This is the inlet-side wall of a centrifugal blower's housing. The motor hangs on the opposite wall.

Datum: wheel axis, and the plate's face on the scroll; seen from the inlet, x right, y up, z toward the viewer.
- The scroll's rolled wall, 1 mm thick, meets the plate on edge. Its inside lies at x 161, y -143, x -125 and y 107 in turn, then runs up to the outlet.
- The outlet, x 73 to 161, ends under a flange at y 200.5.
- The wheel, 184 mm across, is fitted and removed through this wall.
- An inlet ring of 220 mm outside diameter then covers the opening. Its four M4 screws lie on a 204 mm circle, at 30° and every 90°, and are driven from the inlet side only.
- Two rubber mounts with M6 studs carry this side at x ±100, z 19. Their tops are at y -170.
- Load: the blower's weight, 10 kg x 9.81 = 98 N, shared evenly by four mounts, and 100 N down from the outlet's foam, centred at x 117. The mounts at x 100 take the most: (98 / 2 + 100 x 217 / 200) / 2 = 79 N each.
- Dry air, 10 to 35 °C, which has passed a coarse prefilter but not yet the HEPA filter.
- 600 a year.

One piece of 2 mm DC01 closes the scroll and stands on the mounts. It is laser-cut, with a single bend, and is zinc-plated after the housing is welded. The air here is dry and has yet to pass the HEPA filter, so stainless would gain nothing.

- **Opening:** 188 mm passes the 184 mm wheel with 2 mm all round. The inlet ring laps it by 16 mm.
- **Threads:** four 5.4 mm holes take M4 clinch nuts, since nobody can hold a loose nut inside the scroll.
- **Outline:** it stands 9 mm past the rolled wall at both sides, which gives the weld a ledge. The corner beside the outlet encloses nothing and is cropped, saving 0.2 kg.
- **Foot:** the lower edge is folded 32 mm out toward the inlet, with 6.6 mm holes over the mounts. If only a 40 mm strip at each bolt works, it sees 79 x 17 / (40 x 2² / 6) = 50 MPa, well within this steel.

The part in OpenSCAD (millimetres):

```openscad
// Scroll inlet plate.

$fn = 96;

HEAVY = 2;
CLEAR_6 = 6.6;  // clearance hole
CLINCH_HOLE_4 = 5.4;
DECK_Z = 570;
FAN_Z = 360;
SCROLL_R = 161;
SCROLL_STEP = 18;
TONGUE_X = 73;
// the side plates stand past the wrapper, and their idle corner is cropped
SCROLL_RIM = 10;
SCROLL_CROP = [TONGUE_X - 30, 60];
OUTLET_GASKET_SET = 7.5;
OUTLET_Y = DECK_Z - OUTLET_GASKET_SET - HEAVY - FAN_Z;  // underside of the outlet flange
FOOT_Y = -170;
FOOT_L = 32;
MOUNT_X = 100;
MOUNT_OUT = 19;
INLET_HOLE = 188;
INLET_SCREWS = 204;
eps = 1;

// Points of an arc about a centre, from angle a to angle b.
function arc(centre, r, a, b, steps = 24) =
    [for (k = [0:steps]) let (w = a + (b - a) * k / steps) centre + r * [cos(w), sin(w)]];

// Places the children on a pitch circle.
module ring_of(d, count, start = 0) {
    for (k = [0:count - 1])
        rotate(start + k * 360 / count) translate([d / 2, 0, 0]) children();
}

// A hole cutter, reach to each side of its place.
module hole(d, reach = 5) {
    cylinder(d = d, h = 2 * reach, center = true);
}

// Section of the plate and its foot, t thick, with an inside radius of t.
module folded(t) {
    bend = [FOOT_Y + 2 * t, 2 * t];
    polygon(concat(
        [[FOOT_Y, FOOT_L]],
        arc(bend, 2 * t, 180, 270),
        [[OUTLET_Y, 0], [OUTLET_Y, t]],
        arc(bend, t, 270, 180),
        [[FOOT_Y + t, FOOT_L]]
    ));
}

// A side of the scroll with its foot.
module scroll_plate() {
    left = 2 * SCROLL_STEP - SCROLL_R - SCROLL_RIM;
    right = SCROLL_R + SCROLL_RIM;
    difference() {
        translate([left, 0, 0])
            rotate([90, 0, 90])
                linear_extrude(right - left) folded(HEAVY);
        translate([0, 0, -5])
            linear_extrude(10)
                polygon([
                    [left - eps, SCROLL_CROP[1]],
                    [left, SCROLL_CROP[1]],
                    [SCROLL_CROP[0], OUTLET_Y],
                    [SCROLL_CROP[0], OUTLET_Y + eps],
                    [left - eps, OUTLET_Y + eps]
                ]);
    }
}

difference() {
    scroll_plate();
    for (x = [-MOUNT_X, MOUNT_X])
        translate([x, FOOT_Y, MOUNT_OUT]) rotate([-90, 0, 0]) hole(CLEAR_6);
    hole(INLET_HOLE, $fn = 360);  // the wheel goes in here
    ring_of(INLET_SCREWS, 4, 30) hole(CLINCH_HOLE_4);
}
```
